The moving carriage of a knee therapy machine needs a frame that ties a cross axle to the driven slider below. Taking the 10 mm axle's middle as datum, the slider's top face is 16 mm lower and 94 mm long by 48 mm wide, with M4 threads at x = -36, 0 and 36, y = ±17 mm and 4 mm pin holes at x = ±20 mm. Two struts push on the axle 105 mm either side of the middle with 390 N along x, 480 N at times, possibly all on one side. A 2 mm plastic hood, 21 mm in inside radius about lines at x = ±53 mm, wraps over the frame. Side panels lie at y = ±91 mm and are screwed on at x = ±53 mm, 12 mm up, and 9 mm down at x = 27 mm on the panel at y = -91 mm and x = -27 mm on the other. One per machine, 200 a year.

The worst case is a yaw: 480 N × 105 mm = 50 N m, which the two pins, 40 mm apart, can take as 1.3 kN each while the six screws hold the plate down. One U of 4 mm S235 does the whole job. It is laser-cut, bent twice and zinc plated.

The floor is 94 mm wide like the slider's face. The cheeks stand with their outer faces at ±91 mm and spread to 148 mm in length, with ends of 20.9 mm radius, so the hood rests round them with 0.1 mm to spare.

Four millimetres gives nearly six turns of M4 for the panel screws, and the axle's bearing pressure is low: a one-sided 480 N at 105 mm puts about 523 N on the nearer cheek, or 523 / (10 × 4) = 13 MPa. Bending would throw the two axle holes out of line, so both cheeks are drilled afterwards in one jig, to 10.1 mm, together with the panel threads and the pin holes.

The part in FreeCAD (millimetres):

```python
"""Carriage chassis. z = 0 is the floor's underside, on the slider's top face; the axle's middle lies at z = 16."""

import FreeCAD as App
import Part
from FreeCAD import Vector
from math import radians, sin, cos, sqrt

X, Y, Z = Vector(1, 0, 0), Vector(0, 1, 0), Vector(0, 0, 1)
SIDES = (-1, 1)  # near, far
PIN_D = 4
HOOD_HALF = 53
HOOD_R = 23
HOOD_T = 2
CHEEK_Y = 91
CHASSIS_T = 4
CHASSIS_DROP = 16
AXLE_D = 10
SIDE_SCREWS = ((-53, 12), (53, 12), (27, -9))
SLIDER_L = 94
NECK_SCREWS, NECK_PINS = [(x, s * 17) for s in SIDES for x in (-36, 0, 36)], [(s * 20, 0) for s in SIDES]


def hole(at, along, d, depth):
    """A cutter that starts 1 mm outside the face."""
    return Part.makeCylinder(d / 2, depth + 1, at - along, along)


CHASSIS_HOLES = [
    *(hole(Vector(-s * x, s * CHEEK_Y, CHASSIS_DROP + z), Y * -s, 4, CHASSIS_T + 1.5) for s in SIDES for x, z in SIDE_SCREWS),
    *(hole(Vector(x, y, 0), Z, PIN_D, CHASSIS_T + 1) for x, y in NECK_PINS),
    *(hole(Vector(0, s * CHEEK_Y, CHASSIS_DROP), Y * -s, AXLE_D + 0.1, CHASSIS_T + 1) for s in SIDES),
    *(hole(Vector(x, y, 0), Z, 4.5, CHASSIS_T + 1) for x, y in NECK_SCREWS),
]


def channel():
    """The floor with its two bends, up to the axle's height."""
    bend_y, bend_z = CHEEK_Y - 2 * CHASSIS_T, 2 * CHASSIS_T
    outer, inner = CHEEK_Y, CHEEK_Y - CHASSIS_T

    def point(y, z):
        return Vector(-SLIDER_L / 2, y, z)

    def line(y0, z0, y1, z1):
        return Part.LineSegment(point(y0, z0), point(y1, z1)).toShape()

    def bend(s, r, *angles):
        """An arc through three angles, from 0 at the cheek to 90 at the floor."""
        return Part.Arc(*(point(s * (bend_y + r * cos(radians(a))), bend_z - r * sin(radians(a))) for a in angles)).toShape()

    outline = Part.Wire([
        line(-bend_y, 0, bend_y, 0),
        bend(1, 2 * CHASSIS_T, 90, 45, 0),
        line(outer, bend_z, outer, CHASSIS_DROP),
        line(outer, CHASSIS_DROP, inner, CHASSIS_DROP),
        line(inner, CHASSIS_DROP, inner, bend_z),
        bend(1, CHASSIS_T, 0, 45, 90),
        line(bend_y, CHASSIS_T, -bend_y, CHASSIS_T),
        bend(-1, CHASSIS_T, 90, 45, 0),
        line(-inner, bend_z, -inner, CHASSIS_DROP),
        line(-inner, CHASSIS_DROP, -outer, CHASSIS_DROP),
        line(-outer, CHASSIS_DROP, -outer, bend_z),
        bend(-1, 2 * CHASSIS_T, 0, 45, 90),
    ])
    return Part.Face(outline).extrude(X * SLIDER_L)


def cheek(y):
    """An upright plate with round ends, from y towards +y."""
    r = HOOD_R - HOOD_T - 0.1
    foot = 2 * CHASSIS_T + 1
    top = CHASSIS_DROP + r
    corner = HOOD_HALF + sqrt(r**2 - (CHASSIS_DROP - foot) ** 2)
    outline = Part.Wire([
        Part.LineSegment(Vector(-corner, y, foot), Vector(corner, y, foot)).toShape(),
        Part.Arc(Vector(corner, y, foot), Vector(HOOD_HALF + r, y, CHASSIS_DROP), Vector(HOOD_HALF, y, top)).toShape(),
        Part.LineSegment(Vector(HOOD_HALF, y, top), Vector(-HOOD_HALF, y, top)).toShape(),
        Part.Arc(Vector(-HOOD_HALF, y, top), Vector(-HOOD_HALF - r, y, CHASSIS_DROP), Vector(-corner, y, foot)).toShape(),
    ])
    return Part.Face(outline).extrude(Y * CHASSIS_T)


part = channel().multiFuse([cheek(-CHEEK_Y), cheek(CHEEK_Y - CHASSIS_T)]).removeSplitter()
part = part.cut(CHASSIS_HOLES)

result = part.removeSplitter()
Part.show(result)
```
